One part in a three-jaw gripper turns a piston's 5.49 mm upward stroke into 3.2 mm of outward jaw travel, pulling with 1,498 N and pushing with 1,654 N. Heights count from its seat on the piston, jaws closed: below lie the piston's hub, 19.05 mm in bore and 6 mm thick, with an O-ring 2.9 mm down, and an M18 × 1 nut 8 mm thick, tightened to 20 N·m; above, a 22.03 mm bore, with an O-ring at 17.3 mm, guides it up to 20.6 mm, where three 10 mm slots at 30°, 150° and 270° begin, reaching 24 mm out with round ends, under a lid at 39.6 mm. Each jaw, standing on 27.1 mm, has a T-slot 7.0 × 2.65 mm behind a mouth 3.2 mm wide and 3.1 mm deep, leaning inward 30.5° from the axis, its outer face 19.1 mm out at that height; a fixed 14 mm tube, to be sealed, runs through the middle, and the part goes in from above, greased, 600 a year.

Sliding ramps under load want a hard skin on a tough core, so this is 16MnCr5: turned, milled, case-hardened above the shoulder, then ground on stem and ramps. The thread stays soft and tough.

- The head is a star with arms 9.8 mm wide, which drops through the 10 mm slots. The arms' flanks keep it from turning and take the nut's torque.
- Each arm ends in a T-rib, 6.2 mm wide and 2.6 mm thick on a 2.4 mm web. Its face pushes the jaw out; the underside of its head pulls it in. The roots are rounded 0.4 mm.
- The top, at 33.8 mm, stays 0.3 mm under the lid when raised.
- The bore is 14.29 mm, with a groove for the seal on the tube.
- The weakest section is the thread relief, 16.6 mm outside: 56 mm². The pull adds at most 27 MPa to about 100 MPa from tightening.

The model, in CadQuery:

```python
"""Wedge. Hollow stem with three arms, each a slanted T-rib; z = 0 is the stem's shoulder, which seats on the piston.

Heights that end in _Z count from the gripper's mounting face, 22.2 mm below the shoulder when the jaws are closed.
The slot floor, at SLOT_Z, is the one that the jaws stand on.
"""

import cadquery as cq
from math import cos, hypot, radians, sin, tan

JAW_ANGLES = (270, 30, 150)
LEAD = 0.5  # lead-in chamfer
EDGE = 0.3  # small chamfer
SEAL_LEAD, SEAL_LEAD_R = 1.1, 0.4  # length and depth of the 20 degree lead-in that a seal passes
RAMP_ANGLE = 30.5  # from the centreline
SMALL_GROOVE_W = 2
INNER_GROOVE_DEPTH = 1.3
SLOT_Z = 49.3
STEM_D = 22
STOP_Z = 12.5
TUBE_D = 14
PISTON_H = 9.7
SHOULDER_Z = STOP_Z + PISTON_H
JOURNAL_D = 19
JOURNAL_L = 5
NUT_THREAD_D = 18
STEM_END = 14
RELIEF_W, THREAD_RELIEF_D, GRIND_RELIEF_D = 2, 16.6, 18.6
WEDGE_BORE_D = 14.288  # 9/16 in
INNER_SEAL_RISE = 3.5  # above the stem's shoulder
ARM_Z, WEDGE_TOP_Z, ARM_R = 43.5, 56, 21.8
ARM_W, ARM_GUIDE_R = 9.8, 14  # the arms' flanks clock the wedge in the body's slots and take the locknut's torque
HUB_D, HUB_FILLET = 19, 3.3
RAMP_R = 19.1  # where the rib's outer face crosses the slot floor, jaws closed
RIB_W, RIB_T, WEB_W, WEB_H = 6.2, 2.6, 2.4, 3.4
ROOT_FILLET = 0.4  # in the roots of the T-ribs
TOE_H, TOE_ANGLE = 1.2, 30  # slope under each rib's toe, which catches a jaw that stands up to 1.3 too far out


def ramp_plane(z):
    """The section plane of a ramp that crosses the slot floor at height z: y points out of the rib's outer face."""
    along = (-sin(radians(RAMP_ANGLE)), 0, cos(radians(RAMP_ANGLE)))
    return cq.Plane(origin=(RAMP_R, 0, z), xDir=(0, -1, 0), normal=along)


def ramp_r(z, depth=0):
    """The radius of a face that lies this deep behind the rib's outer face, at height z above the slot floor."""
    return RAMP_R - depth / cos(radians(RAMP_ANGLE)) - z * tan(radians(RAMP_ANGLE))


def rib_groove(past, stock=0):
    """The two flanks (radius, z) of the groove beside a T-rib, upward and past both ends: the arm's, and the head's underside."""
    low, high, base, head = ARM_Z - SLOT_Z, WEDGE_TOP_Z - SLOT_Z, RIB_T + WEB_H, RIB_T + stock
    knee = (ramp_r(0, base) - ARM_GUIDE_R) / tan(radians(RAMP_ANGLE))
    toe, end = ramp_r(low + TOE_H, head), ramp_r(high - LEAD, head)
    return ([(ARM_GUIDE_R, low - past), (ARM_GUIDE_R, knee), (ramp_r(high + past, base), high + past)],
            [(toe + (TOE_H + past) / tan(radians(TOE_ANGLE)), low - past), (toe, low + TOE_H), (end, high - LEAD), (end, high + past)])


def groove(wall_d, floor_d, middle, width):
    """The corners (radius, z) of a groove, from below upward."""
    low, high = middle - width / 2, middle + width / 2
    return [(wall_d / 2, low), (floor_d / 2, low), (floor_d / 2, high), (wall_d / 2, high)]


bore, stem, journal, thread = WEDGE_BORE_D / 2, STEM_D / 2, JOURNAL_D / 2, NUT_THREAD_D / 2
arm, top, relief = ARM_Z - SHOULDER_Z, WEDGE_TOP_Z - SHOULDER_Z, THREAD_RELIEF_D / 2
base, head = rib_groove(1)
channel = (
    cq.Workplane("XZ")
    .workplane(offset=WEB_W / 2)
    .polyline([*head, *base[::-1]])
    .close()
    .extrude(stem)
    .faces(">Y")
    .edges()
    .fillet(ROOT_FILLET)
)
channel = channel.union(channel.mirror("XZ")).translate((0, 0, SLOT_Z - SHOULDER_Z))

# Turned shape: thread, piston journal, stem and head
relief_x = GRIND_RELIEF_D / 2 + RELIEF_W / 2
wedge = (
    cq.Workplane("XZ")
    .polyline([
        (bore + SEAL_LEAD_R, -STEM_END), (relief, -STEM_END), (thread, thread - relief - STEM_END),
        (thread, -JOURNAL_L - RELIEF_W), (relief, -JOURNAL_L - RELIEF_W), (relief, -JOURNAL_L),
        (journal - SEAL_LEAD_R, -JOURNAL_L), (journal, SEAL_LEAD - JOURNAL_L), (journal, 0),
        (stem - SEAL_LEAD_R, 0), (stem, SEAL_LEAD),
        (stem, arm - RELIEF_W), (relief_x, arm - RELIEF_W),
    ])
    # Round relief for the grinding wheel
    .threePointArc((GRIND_RELIEF_D / 2, arm - RELIEF_W / 2), (relief_x, arm))
    .polyline([
        (ARM_R - LEAD, arm), (ARM_R, arm + LEAD), (ARM_R, top), (bore, top),
        *groove(WEDGE_BORE_D, TUBE_D + 2 * INNER_GROOVE_DEPTH, INNER_SEAL_RISE, SMALL_GROOVE_W)[::-1],
        (bore, SEAL_LEAD - STEM_END),
    ], includeCurrent=True)
    .close()
    .revolve(360, (0, 0, 0), (0, 1, 0))
)

# The head is cut to a star, which passes through the body's stem bore and slots
head_plane = cq.Workplane("XY", origin=(0, 0, arm - RELIEF_W / 2))
star = (
    head_plane.circle(HUB_D / 2)
    .extrude(top)
    .union(
        cq.Workplane("XY", origin=(0, 0, arm - RELIEF_W / 2))
        .polarArray(ARM_R, JAW_ANGLES[0], 360, len(JAW_ANGLES))
        .rect(2 * ARM_R - HUB_D / 2, ARM_W)
        .extrude(top)
    )
    .edges("|Z")
    .filter(lambda e: hypot(e.Center().x, e.Center().y) < ARM_R)
    .fillet(HUB_FILLET)
)
wedge = wedge.cut(
    cq.Workplane("XY", origin=(0, 0, arm - RELIEF_W / 2)).circle(ARM_R + 1).extrude(top).cut(star)
)

# Ramps, ground on both flanks: the rib's face pushes the jaw out, the underside of its head pulls it in
low = -RIB_T - WEB_H / 2
ramp = (
    cq.Workplane(ramp_plane(SLOT_Z - SHOULDER_Z))
    .polyline([
        (-stem, low), (-RIB_W / 2, low), (-RIB_W / 2, -EDGE), (EDGE - RIB_W / 2, 0),
        (RIB_W / 2 - EDGE, 0), (RIB_W / 2, -EDGE), (RIB_W / 2, low), (stem, low),
        (stem, low + STEM_D), (-stem, low + STEM_D),
    ])
    .close()
    .extrude(ARM_R, both=True)
)
for angle in JAW_ANGLES:
    wedge = wedge.cut(ramp.rotate((0, 0, 0), (0, 0, 1), angle))

# A groove on each side, with round roots, a lead-in under the toe and a run-out at the top
for angle in JAW_ANGLES:
    wedge = wedge.cut(channel.rotate((0, 0, 0), (0, 0, 1), angle))

result = wedge
```
